- A soft bumper for the top of a robot arm's elbow housing. It should take knocks from above before the painted casting does.
- Seat: a machined flat, about 34 x 34, about 2 above the housing's top.
- Two M4 threads in that seat, 16 apart along the arm, evenly about its centre.
- Whatever strikes the bumper must not meet metal.
- Occasional light knocks; indoors, with some oil and glue about.
- 150 a year.

A bumper has to be softer than paint and tough enough not to tear at its screws, so I use TPU. At 150 a year a mould is hard to justify for a plain block, so it is milled from sheet.

The block is 32 x 30, just inside the seat, with 3 mm corners. At 11 thick it stands well clear of the housing. Two counterbores, 8 wide and 7 deep, take M4 cap screws. The 4 mm heads end 3 below the surface, so the pad can be squeezed by that much before anything touches steel. The 4 mm left under each head is what the screw clamps.

CAD program (OpenSCAD, mm):

```openscad
// Elbow pad.

$fn = 96;

CLEAR = 4.5; // M4
SINK = 8;
PAD_L = 32;
PAD_B = 30;
PAD_T = 11;
PAD_GRIP = 4;
PAD_SCREWS = [[-8, 0], [8, 0]];

// Holes for cap screws whose heads lie on the floor of a counterbore.
module sunk(points, floor, top, bottom = -1) {
    for (p = points) translate(p) {
        translate([0, 0, floor]) cylinder(d = SINK, h = top + 1 - floor);
        translate([0, 0, bottom]) cylinder(d = CLEAR, h = floor + 1 - bottom);
    }
}

// A flat plate with round corners.
module plate(w, h, thick, corner) {
    linear_extrude(thick)
        offset(r = corner) offset(delta = -corner)
            square([w, h], center = true);
}

difference() {
    plate(PAD_L, PAD_B, PAD_T, 3);
    sunk(PAD_SCREWS, PAD_GRIP, PAD_T);
}
```
